In a breaker's closing drive, a cam pushes a roller, and a pair of links passes that push on to the lever of the main shaft. The roller's axle and the lever's pin are both 12 mm in diameter and 86.0 mm apart; at the axle each link has a lane at least 4.5 mm wide, between a neighbouring strut and the axle's head or clip. Next to its head the axle is relieved to 11 mm in diameter, over a length of 1.5 mm. Both joints turn under load during a close that lasts about 45 ms, with an estimated 8 kN on the pair, in compression. The drive is greased and works in a dry switchroom, and 800 links are wanted a year.

Two pins at a fixed distance and a pure push call for a plain flat link. It is laser cut from 4 mm C45, which leaves at least 0.5 mm of side play in its lane, and blackened.

The distance between the eyes sets how far the cam turns the main shaft, and the two links must match or one takes all the load. The eyes are therefore reamed in a jig, to 12.03 mm.

Each link takes 4 kN:

- **In the eye:** 4000 / (12 × 4) = 83 MPa of bearing pressure. Next to the axle's head the relief leaves one eye only 2.5 mm to bear on at worst, so there it is 4000 / (12 × 2.5) = 133 MPa. C45 stands this better than mild steel.
- **Against buckling:** the link is 22 mm wide. Sideways, the thin way, it would buckle at π² × 206,000 × 117 / 86² = 32 kN, eight times the load.

The outline is two 11 mm radii joined by straight sides. That leaves 5 mm round each hole and no inside corner where a crack could start.

The part in FreeCAD (millimetres):

```python
"""Toggle link."""

from math import atan2, cos, degrees, radians, sin

import FreeCAD as App
import Part
from FreeCAD import Vector


def polar(r, angle):
    return Vector(0, r * cos(radians(angle)), r * sin(radians(angle)))


def heading(v):
    return degrees(atan2(v.z, v.y))


O = Vector(0, 0, 0)
RIGHT = Vector(1, 0, 0)
RUN = 0.06  # half of it is added to the bore, so that the pin turns freely
CAM = Vector(0, 170, 515)
LINK_T = 4
MAIN = Vector(0, 258.6, 394.4)
TOGGLE, LINK_PIN = CAM + polar(82, 261), MAIN + polar(55, 210)
TOGGLE_PIN_D = 12
TOGGLE_EYE_R = 11


def lever(p, q, r):
    """Round eyes of radius r at p and q, joined by tangents."""
    way = heading(q - p)
    end, side = polar(r, way), polar(r, way + 90)
    outline = [
        Part.Arc(p + side, p - end, p - side),
        Part.LineSegment(p - side, q - side),
        Part.Arc(q - side, q + end, q + side),
        Part.LineSegment(q + side, p + side),
    ]
    return Part.Face(Part.Wire([edge.toShape() for edge in outline]))


reach = TOGGLE - LINK_PIN
half = TOGGLE_EYE_R
bore = TOGGLE_PIN_D + RUN / 2
t = LINK_T

link = lever(O, reach, half).extrude(RIGHT * t)
for place in (O, reach):
    link = link.cut(Part.makeCylinder(bore / 2, t + 2, place - RIGHT, RIGHT))

result = link
Part.show(result)
```
